At one corner of a quadrotor's bumper, two laminated strips meet at a bend of 70°, joined only by a thin film that would fold at the first knock. Design the piece that holds this corner rigid from inside the loop. The strips are 4.5 mm high, one 0.965 mm and the other 1.335 mm thick. Each has a slot 3.2 mm long and 1 mm high at mid-height, centred 3.8 mm from the film's crease. On one side a flexure begins 11 mm from the corner, and the piece must stay well clear of it. An estimated 70 mN m tries to open or close the corner in a crash at 1 m/s. Nothing may stand more than 0.1 mm proud of the outer face, which slides along walls. The need is 40 a year.

The corner needs stiffness, an exact angle and a grip on both strips. I print it in resin: at 40 a year that needs no mould, and the angle comes straight from the drawing.

Two legs, 6 mm long and 1.2 mm thick, lie on the inner faces over the strips' full height and give the glue its area. They end more than 4 mm short of the flexure.

The moment peaks at the bend, so a 7 mm inside radius thickens it to about 3 mm. Its modulus there is 4.5 × 3² / 6 = 6.8 mm³, and 70 mN m gives about 10 MPa.

One tenon on each leg, 1.4 × 0.8 mm, goes into the slots. Square to their own legs, the two would shift 0.7 mm sideways on the way in, which is all the play that centred tenons have at the slots' round ends. Both therefore point along the corner's bisector, and the brace slides straight in. They are 1 mm deep: practically flush with the outer face of the thinner strip, and 0.3 mm below that of the thicker one.

The model, in CadQuery:

```python
"""First brace. The origin is where the strips' inner faces meet, at mid-height, 0.59 mm inside the film's crease. One strip comes in along x."""

from math import cos, radians, sin, tan
import cadquery as cq

STRIP_H = 4.5
CORNERS = (70, 65, 35, 48)
SLOT_AT = 3.8
BRACE_L, BRACE_T, BRACE_R = 6, 1.2, 7
TENON_W, TENON_H, TENON_L = 1.4, 0.8, 1  # glued in the slots, flush with the thinner strip's outer face


def sind(a): return sin(radians(a))


def cosd(a): return cos(radians(a))


def tand(a): return tan(radians(a))


def polar(r, a): return cq.Vector(r * cosd(a), r * sind(a))


turn = CORNERS[0]

into = polar(1, -turn - 90) * BRACE_T
inner = cq.Vector(-BRACE_T * tand(turn / 2), -BRACE_T)
corner = (
    cq.Workplane("XY")
    .polyline([(0, 0), (-BRACE_L, 0), (-BRACE_L, -BRACE_T), inner, polar(BRACE_L, -turn) + into, polar(BRACE_L, -turn)])
    .close()
    .extrude(STRIP_H / 2, both=True)
    .edges("|Z")
    .edges(cq.selectors.NearestToPointSelector((inner.x, inner.y, 0)))
    .fillet(BRACE_R)
)

# both tenons point the same way, so that the brace goes straight into the corner
out = cq.Vector(tand(turn / 2), 1) * TENON_L
for along in (polar(1, 180), polar(1, -turn)):
    a, b = along * (SLOT_AT - TENON_W / 2), along * (SLOT_AT + TENON_W / 2)
    tenon = cq.Workplane("XY").polyline([a, b, b + out, a + out]).close().extrude(TENON_H / 2, both=True)
    corner = corner.union(tenon)

result = corner
```
